This shaft carries and turns one drive wheel of an indoor robot. Positions run outward from the inner face of the inner bearing.

- Two 6001 bearings (12 × 28 × 8 mm) at 0 to 8 and 20 to 28; their inner rings are 17 mm across outside. Loose sleeves fill 8 to 20 and 28 to 35.
- Wheel hub at 35 to 65: bore 12 mm, key 4 × 4 × 16. A washer and an M5 screw on the shaft's end must clamp hub, sleeves and bearings together.
- Coupling hub at −18 to −7: bore 12 mm, key 4 × 4 × 10.
- From −6 to −1 the shaft runs in a fixed 18 mm hole.
- It goes in from the inner side.
- Load: 180 N on the tyre at 50, and 5.3 N m of torque.
- Two are needed.

The stack needs one fixed shoulder and a true 12 mm seat, so the axle is turned from C45 and its bearing seats are ground to h6. Both seats are cut in one chucking. Next to the collar, a relief groove 2 mm wide and 0.2 mm deep lets the grinding wheel run out. In a sharp corner the wheel would leave a radius, and a 6001 clears no more than 0.3 mm there: a larger one would hold the bearing off the shoulder. The inner bearing keeps 6 of its 8 mm of seat.

A 16 mm collar, 6 mm long, forms the shoulder. It touches only the bearing's inner ring and clears the 18 mm hole by 1 mm all round. The shaft ends at 64, 1 mm inside the hub's face, so the end screw clamps the stack and not the shaft itself.

At the outer bearing's middle, 180 N × 26 mm = 4.7 N m gives 28 MPa in bending; 5.3 N m adds 16 MPa in shear, or 17 MPa in the relief groove, where the shaft is 11.6 mm across. All are low for C45, so 12 mm is enough.

The keyways are 2.5 mm deep. The wheel's is closed. The coupling's runs out through the end, because its key stops only 0.5 mm short of it, too little for a wall.

The part in CadQuery (millimetres):

```python
"""Axle. z = 0 is the shoulder that the inner bearing stands against."""

import cadquery as cq

PITCH = {3: 0.5, 4: 0.7, 5: 0.8, 6: 1, 8: 1.25}
LEAD = 0.5  # lead-in chamfer
WHEEL_WIDE = 30
HUB_SPACER, AXLE_SPACER = 7, 12
BEARING_BORE = 12
BEARING_WIDE = 8
SEAT_DEEP = 2 * BEARING_WIDE + AXLE_SPACER
COLLAR_D = 16
COLLAR_LONG = 6
RELIEF_WIDE, RELIEF_DEEP = 2, 0.2  # lets the grinding wheel run out at the collar
STUB_D, STUB_PLAY, STUB_LONG = 12, 0.02, 12
AXLE_LONG = SEAT_DEEP + HUB_SPACER + WHEEL_WIDE - 1
KEY = 4
KEY_LONG = 16
KEY_AT = 45
KEY_DEEP = 2.5
COUPLING_KEY_LONG = 10
AXLE_TAP = 11
AXLE_DRILL = 15
COUPLING_HUB = 11


def keyway(middle, long, run_out=0):
    """The cutter for a key's seat in a 12 shaft. run_out: how far it runs on, out through the shaft's end."""
    return (
        cq.Workplane("YZ", origin=(BEARING_BORE / 2 - KEY_DEEP, 0, middle + run_out / 2))
        .slot2D(long + abs(run_out), KEY, 90)
        .extrude(KEY)
    )


r, stub, end = BEARING_BORE / 2, (STUB_D - STUB_PLAY) / 2, -COLLAR_LONG - STUB_LONG
axle = (
    cq.Workplane("XZ")
    .polyline([
        (0, end), (stub - LEAD, end), (stub, end + LEAD), (stub, -COLLAR_LONG), (COLLAR_D / 2, -COLLAR_LONG), (COLLAR_D / 2, 0),
        (r - RELIEF_DEEP, 0), (r - RELIEF_DEEP, RELIEF_WIDE), (r, RELIEF_WIDE),
        (r, AXLE_LONG - LEAD), (r - LEAD, AXLE_LONG), (0, AXLE_LONG),
    ])
    .close()
    .revolve(360, (0, 0), (0, 1))
)
axle = (
    axle.faces(">Z")
    .workplane(origin=(0, 0, AXLE_LONG))
    .cboreHole(5 - PITCH[5], 5, AXLE_TAP, AXLE_DRILL)
)
axle = axle.cut(keyway(KEY_AT, KEY_LONG))
axle = axle.cut(keyway(end + COUPLING_HUB / 2, COUPLING_KEY_LONG, -KEY))

result = axle
```
